- Closes the mouth of an oil channel milled into the long edge of a steel heating plate, 60 mm thick.
- Datum: centre of the mouth, on the plate's edge. The mouth is 3,504 × 36 mm with full-radius ends. A ledge 2 mm wide runs round it, 20 mm deep; behind lies the channel, 3,500 × 32 mm.
- Thermal oil inside at 3 bar and up to 180 °C; vacuum outside. Not one drop may leak, and the joint is never opened.
- A chamber wall stands 10 mm from the plate's edge, and the plate grows toward it when hot.
- 120 a year.

Oil against vacuum makes 0.4 MPa, which pushes the bar out with about 49 kN. Spread over a weld 7 m long, that is only 7 N/mm, so tightness matters more than strength.

The bar is S355, which grows with the plate. Stainless steel would grow some 2.5 mm more over this length and strain the weld.

It is cut from 20 mm plate and fills the recess flush. A thin strip would put the weld at the bottom of a 36 mm slot, where a torch hardly reaches; a thicker bar would use up the gap to the chamber wall. At 3,503 × 35 mm with round ends it drops in with 0.5 mm all round and still lies on the ledge everywhere. The round ends let the weld run on without a corner.

The model, in CadQuery:

```python
"""Header bar. Lies on the step in the mouth of a header, welded tight all round."""

import cadquery as cq

HEADER_BAR = (3504, 36, 20)
HEADER_BAR_PLAY = 1

length, high, t = HEADER_BAR
result = (
    cq.Workplane("XY")
    .slot2D(length - HEADER_BAR_PLAY, high - HEADER_BAR_PLAY)
    .extrude(t)
)
```
